- Closes the end of a liquid channel in a clear acrylic block, and comes out when the channel is brushed clean.
- Four for each machine: 1,200 a year.
- Datum: the channel's axis at the block's end face.
- The channel is threaded M6, 16 deep. The first needle opens into it 16.8 from the face.
- Round the thread, the face has a recess 9.5 across and 0.8 deep for a 7 x 1 O-ring.
- The axis lies 6 from the block's front and lower faces, which must stay free. A second plug sits 12.3 away.
- A wall stands 6 in front of the end face. The block is lifted out of the machine, clear of this wall, for cleaning.
- Pressure: 1 bar of salt buffer, or 0.5 bar of vacuum.
- Acrylic cracks easily at its threads.

One bar on the seal's area pushes with only about 5 N, and the squeezed ring with some 15 N more. Both are little for M6, so the thread is there for handling and to hold the head down, not for strength. Acetal is softer than a metal plug and spares the acrylic thread; it also stands the buffer. The plug is turned from rod, threaded, parted off and slotted.

The head is 11 across. It covers the recess by 0.75 all round, stays 0.5 inside the block's faces, and leaves 1.3 to its neighbour. It seats on the end face, so the ring is always squeezed from 1.0 to 0.8, or 20%, however hard the plug is turned.

A collar of 7 x 0.5 centres the ring outside the thread, where no crest can cut it. Below it a 4.7 neck lets the thread run out. The plug ends 14 deep, well short of the first needle, with a 0.7 chamfer to start the thread. A 1 mm slot takes a screwdriver.

CAD program (build123d, mm):

```python
"""Gallery plug."""

from build123d import *

HANGING = (Align.CENTER, Align.CENTER, Align.MAX)
CUT = Mode.SUBTRACT
PLUG_D, PLUG_HEAD, PLUG_L, PLUG_COLLAR, PLUG_NECK, PLUG_RELIEF, PLUG_SLOT = 11, 2, 14, 0.5, 4.7, 2, 1
PLUG_THREAD_D = 6
PLUG_TIP = 0.7
SEAL_BORE = 7


def turned(outline):
    """The half section of a round piece, as (radius, z) corners."""
    with BuildSketch(Plane.XZ) as section:
        with BuildLine():
            Polyline(outline, close=True)
        make_face()
    return section.sketch


r = PLUG_THREAD_D / 2
with BuildPart() as plug:
    revolve(turned([(0, PLUG_HEAD), (PLUG_D / 2, PLUG_HEAD), (PLUG_D / 2, 0), (SEAL_BORE / 2, 0), (SEAL_BORE / 2, -PLUG_COLLAR), (PLUG_NECK / 2, -PLUG_COLLAR),
                    (PLUG_NECK / 2, -PLUG_RELIEF), (r, -PLUG_RELIEF), (r, PLUG_TIP - PLUG_L), (r - PLUG_TIP, -PLUG_L), (0, -PLUG_L)]), Axis.Z)
    with Locations((0, 0, PLUG_HEAD)):
        Box(PLUG_D + 1, PLUG_SLOT, PLUG_SLOT, align=HANGING, mode=CUT)

result = plug.part
```
